Two camera housings sit left and right of a mast column and tilt together. This shaft crosses the column, carries both and lets their cables through.

Positions are distances from the column's middle, on both sides unless noted:
- Bearings 6903 (bore 17): 81 to 88, each held on the shaft from outside.
- Flame bores Ø17.2: 49 to 80.
- Camera hubs, bore 17.02: 99 to 122, sealed against water. A set screw bears at 115, from the same direction on both.
- Tilt gear, right side only, bore 17.02: set screw at 18, a quarter turn round from the hubs'.
- Left side only: a plain bush from 2 to 11 and a bonded encoder ring from 12 to 19, bores 17.05 and 17.04.
- Two 4 mm cables enter between 20 and 46 on the left, from the side opposite the hubs' set screws, and run one to each end.

Loads: 65 N at 152 on each side, five times that over a door sill; 7.5 N m peak at the gear. Outdoors, hosed down; 60 a year.

The column and both camera housings are flameproof rooms for gas group IIC, each over 500 cm³. Every joint from them to the open air must run 25 mm unbroken, or 10 mm if it is cemented.

Bearings, gear and hubs all have 17 mm bores, so the shaft is one ground diameter and everything slides on from the ends. I cut it from thick stainless 304 pipe, 242 mm long. The Ø10.8 bore takes both cables where they enter.

Set screws on a plain shaft would slip and raise burrs, so each gets a flat 0.8 mm deep. The two outer flats face the same way, which keeps both cameras level with each other.

A slot of 24 × 8 mm, through one wall only and opposite the outer flats, lets the cables in. Outside each bearing is a groove for a retaining ring.

The retaining ring's groove leaves Ø16.2. Over a sill, 325 N × 64 mm / 335 mm³ = 62 MPa. The cable slot sees most, when the tilt turns it to the top or bottom: 325 × 67.5 / 227 = 97 MPa. Stainless 304 yields at about 205.

Centreless grinding finishes the outside for bearings and flame gaps.

The hubs are cemented on over their whole length. An O-ring at 107 would keep water out, but the joint would not be flameproof: inside its groove only 13 mm of the 25 would remain, and the set screw's flat would leave just 4 mm between itself and the groove. From the flat's edge at 112 to the hub's chamfer at 99.5 there are 12.5 mm of cement, against 10 needed. It keeps water out too, and the set screws still hold the hubs. A hub then comes off only with heat, after the cables are drawn out.

The slot's edges and the bore's ends are rounded to 0.5 mm. The cables bend there and move as the head tilts, and sharp edges would cut into them.

CAD program (FreeCAD, mm):

```python
"""Tilt shaft. Hollow, with a window for the camera cables; grooves for DIN 471 rings.
The camera hubs are cemented on over their whole length, which makes their joints flameproof and watertight.
z runs along the shaft from the column's middle; the left side is negative."""

import math
import FreeCAD as App
import Part
from FreeCAD import Vector

END_FLOAT = 0.3
TUBE_D = 17
TILT_BEARING_X = 81
TILT_SHAFT_X, TILT_BORE, TILT_FLAT, TILT_WINDOW_X, HUB_SET_X, GEAR_SET_X = 121, 10.8, 0.8, -33, 115, 18
TILT_WINDOW = (24, 8)
CIRCLIP_GROOVE = (16.2, 1.1)
CABLE_EDGE_R = 0.5  # on the edges that the cables bend over
BEARINGS = {"6000": (10, 26, 8), "6002": (15, 32, 9), "6803": (17, 26, 5), "6903": (17, 30, 7)}
Z = Vector(0, 0, 1)


def section(*points):
    """Half section of a hollow turned piece, as (diameter, height) corners from the bottom of the bore
    to its top. The bore's ends are rounded."""
    outside = Part.makePolygon([Vector(d / 2, 0, z) for d, z in points]).Edges
    r = CABLE_EDGE_R
    x = TILT_BORE / 2
    bottom, top = points[0][1], points[-1][1]
    mid = r * (1 - math.sqrt(0.5))
    inside = [
        Part.Arc(Vector(x + r, 0, top), Vector(x + mid, 0, top - mid), Vector(x, 0, top - r)).toShape(),
        Part.LineSegment(Vector(x, 0, top - r), Vector(x, 0, bottom + r)).toShape(),
        Part.Arc(Vector(x, 0, bottom + r), Vector(x + mid, 0, bottom + mid), Vector(x + r, 0, bottom)).toShape(),
    ]
    return Part.Face(Part.Wire(outside + inside))


def slot(length, width, z):
    """A slot along the shaft, in the XZ plane."""
    r = width / 2
    low, high = z - length / 2 + r, z + length / 2 - r
    return Part.Face(Part.Wire([
        Part.LineSegment(Vector(r, 0, low), Vector(r, 0, high)).toShape(),
        Part.Arc(Vector(r, 0, high), Vector(0, 0, high + r), Vector(-r, 0, high)).toShape(),
        Part.LineSegment(Vector(-r, 0, high), Vector(-r, 0, low)).toShape(),
        Part.Arc(Vector(-r, 0, low), Vector(0, 0, low - r), Vector(r, 0, low)).toShape(),
    ]))


def ring_groove(d, z, floor, wide):
    """Corners of a groove that begins at z on a diameter d."""
    return [(d, z), (floor, z), (floor, z + wide), (d, z + wide)]


CIRCLIP_X = TILT_BEARING_X + BEARINGS["6903"][2] + END_FLOAT / 2
TILT_FLATS = [(-HUB_SET_X, 90), (HUB_SET_X, 90), (GEAR_SET_X, 0)]  # along the shaft, and round it
TILT_GROOVES = [(s * (CIRCLIP_X + CIRCLIP_GROOVE[1] / 2) - CIRCLIP_GROOVE[1] / 2, *CIRCLIP_GROOVE) for s in (-1, 1)]

grooves = [corner for groove in TILT_GROOVES for corner in ring_groove(TUBE_D, *groove)]
shaft = section(
    (TILT_BORE + 2 * CABLE_EDGE_R, -TILT_SHAFT_X),
    (TUBE_D - 2 * 0.5, -TILT_SHAFT_X),
    (TUBE_D, -TILT_SHAFT_X + 0.5),
    *grooves,
    (TUBE_D, TILT_SHAFT_X - 0.5),
    (TUBE_D - 2 * 0.5, TILT_SHAFT_X),
    (TILT_BORE + 2 * CABLE_EDGE_R, TILT_SHAFT_X),
).revolve(Vector(0, 0, 0), Z, 360)

for z, turn in TILT_FLATS:
    flat = Part.makeBox(2, 20, 6, Vector(TUBE_D / 2 - TILT_FLAT, -10, z - 3))
    flat.rotate(Vector(0, 0, 0), Z, turn)
    shaft = shaft.cut(flat)

shaft = shaft.cut(slot(*TILT_WINDOW, TILT_WINDOW_X).extrude(Vector(0, -TUBE_D, 0)))
# the window's edges outside and in the bore, without the lines that run through the wall
window_edges = [edge for edge in shaft.Edges
                if edge.BoundBox.ZLength > 1 and edge.CenterOfMass.y < -1
                and abs(edge.CenterOfMass.z - TILT_WINDOW_X) < TILT_WINDOW[0] / 2 + 1]
shaft = shaft.makeFillet(CABLE_EDGE_R, window_edges)

result = shaft
Part.show(result)
```
